Beside each guard's door of a 1:80 model van stand two upright handrails, so 600 a year are needed. Each one enters two holes of 0.6 mm in the side, one above the other at 6.2 mm between centres. The holes are 1.0 mm deep and closed at the back. The rail must look like a round bar with daylight behind it, and it gets touched whenever somebody picks up the van.

A strip of card this fine would break at the first touch, so the rail is 0.4 mm brass wire, 32 mm thick at full size. It is bent in a jig, because both legs must match the 6.2 mm pitch of the holes.

The shape is a plain staple. The wire's centre runs 0.6 mm off the wall, which leaves 0.4 mm of daylight and makes the rail stand out 0.8 mm in all. The bends have a 0.5 mm radius on the centre line, a little more than the wire's own thickness. The legs go the full 1.0 mm into the wall and stop on the holes' closed backs, so every rail ends up at the same distance without a gauge. In the 0.6 mm holes there is 0.1 mm around the wire for glue.

The part in CadQuery (millimetres):

```python
"""Handrail, drawn lying down: X runs up the van's side, Z points out of it, and the origin is on the wall's outer face, midway between the holes."""

import cadquery as cq

SKIN = 0.5
WIRE = 0.4
WIRE_BEND = 0.5
STAND_OFF = 0.6
HANDRAIL_SPAN = 6.2

length = HANDRAIL_SPAN
sunk = 2 * SKIN

path = (
    cq.Workplane("XZ")
    .moveTo(-length / 2, -sunk)
    .lineTo(-length / 2, STAND_OFF - WIRE_BEND)
    .tangentArcPoint((WIRE_BEND, WIRE_BEND))
    .lineTo(length / 2 - WIRE_BEND, STAND_OFF)
    .tangentArcPoint((WIRE_BEND, -WIRE_BEND))
    .lineTo(length / 2, -sunk)
)

result = (
    cq.Workplane("XY", origin=(-length / 2, 0, -sunk))
    .circle(WIRE / 2)
    .sweep(path)
)
```
